Top plate of a duct robot's electronics box, 300 a year. Datum: centre of the plate, x right, y forward.
- It closes a box 336 mm long, between side plates 200 apart, against dry dust.
- It joins four corner blocks with M4 threads at x ±92.5, y ±88, ±135 and ±150.
- Two 20 mm square posts stand at (±35, −88), with an M5 thread in their ends. Their foot angles take M4 at (±15.5, −88).
- Actuator feet take M4 at (±21.5, −62). With the arm level, up to 490 N in all pushes them back, 24 mm above the plate, and the posts forward, 71 mm above it.
- A cable socket at (0, −135) has a 20 mm body and four M3 screws on a 21 mm square.
- Cable grommets for 16 mm holes sit at (±39, −64).
- Lead clips hang below on M4 screws at (±40, 144) and (±48, −22).

Everything the deck joins comes at it square, so it can be one flat plate, laser-cut with all its holes and with no bends or threads. I make it 199.5 x 336 mm. That leaves 0.25 mm at each side plate, so the deck's edges can't hold the side plates off the corner blocks. Its screw holes help to set the width of the box, to within their play.

The hardest load is at the feet of the posts: 490 N x 71 mm = 34.8 N m. Across their line the screw holes leave about 170 mm of width. If the deck on one side of them carried it all, 3 mm of plate would see 34,800 / 255 = 136 MPa on average, against a yield of about 190 for 5052-H32. Close to the posts it is higher, which is to be tested.

Screw holes are medium clearance: 3.4, 4.5 and 5.5 mm. The socket gets 20.2 mm. The plate is black anodised after cutting.

The model, in CadQuery:

```python
"""Deck."""

import cadquery as cq

PLATE = 3  # aluminium plate
CLEAR = {3: 3.4, 4: 4.5, 5: 5.5, 6: 6.6}  # ISO 273, medium
SIDES = (1, -1)  # right, left
BOX_W, BOX_L = 200, 336
BOX_X = BOX_W / 2
SEAM = 0.25  # keeps the deck's edges off the side plates; a bead of silicone, not drawn, keeps dust out of the seams
MOUNT_T = 15
MOUNT_X = BOX_X - MOUNT_T / 2
OUTRIGGER_SCREW_Y, DECK_SCREW_Y = (150, 135), 88
SOCKET_Y, SOCKET_HOLE, SOCKET_SCREWS = -135, 20.2, 21  # GX20 flange socket
GROMMET_X, GROMMET_Y, GROMMET_HOLE = 39, -64, 16
DECK_CLIP_FRONT, DECK_CLIP_MID = (40, 144), (48, -22)  # screws of the lead clips under the deck
RAIL = 20
RAIL_X = 35
PIVOT_Y = -88
POST_BRACKET_FOOT = 9.5
EYE_Y = -62
CLEVIS_GAP = 21
BRACKET_SCREW = 11


def mirrored(half):
    return [*half, *[(-x, y) for x, y in half[::-1]]]


def plan(x, ys):
    """The four corners' copies of points in plan."""
    return [(s * x, e * y) for s in SIDES for e in SIDES for y in ys]


DECK_CLIP_HOLES = mirrored([DECK_CLIP_FRONT]) + mirrored([DECK_CLIP_MID])
SOCKET_HOLES = [(i * SOCKET_SCREWS / 2, SOCKET_Y + j * SOCKET_SCREWS / 2) for i in SIDES for j in SIDES]
FOOT_HOLES = [*[(s * (RAIL_X - RAIL / 2 - POST_BRACKET_FOOT), PIVOT_Y) for s in SIDES], *[(s * (CLEVIS_GAP / 2 + BRACKET_SCREW), EYE_Y) for s in SIDES]]


def make_deck():
    return (
        cq.Workplane("XY")
        .box(BOX_W - 2 * SEAM, BOX_L, PLATE, centered=(True, True, False))
        .faces(">Z")
        .workplane(origin=(0, 0, PLATE))
        .pushPoints(plan(MOUNT_X, (*OUTRIGGER_SCREW_Y, DECK_SCREW_Y)) + FOOT_HOLES + DECK_CLIP_HOLES)
        .hole(CLEAR[4])
        .pushPoints([(s * RAIL_X, PIVOT_Y) for s in SIDES])
        .hole(CLEAR[5])
        .pushPoints([(0, SOCKET_Y)])
        .hole(SOCKET_HOLE)
        .pushPoints(SOCKET_HOLES)
        .hole(CLEAR[3])
        .pushPoints([(s * GROMMET_X, GROMMET_Y) for s in SIDES])
        .hole(GROMMET_HOLE)
    )


result = make_deck()
```
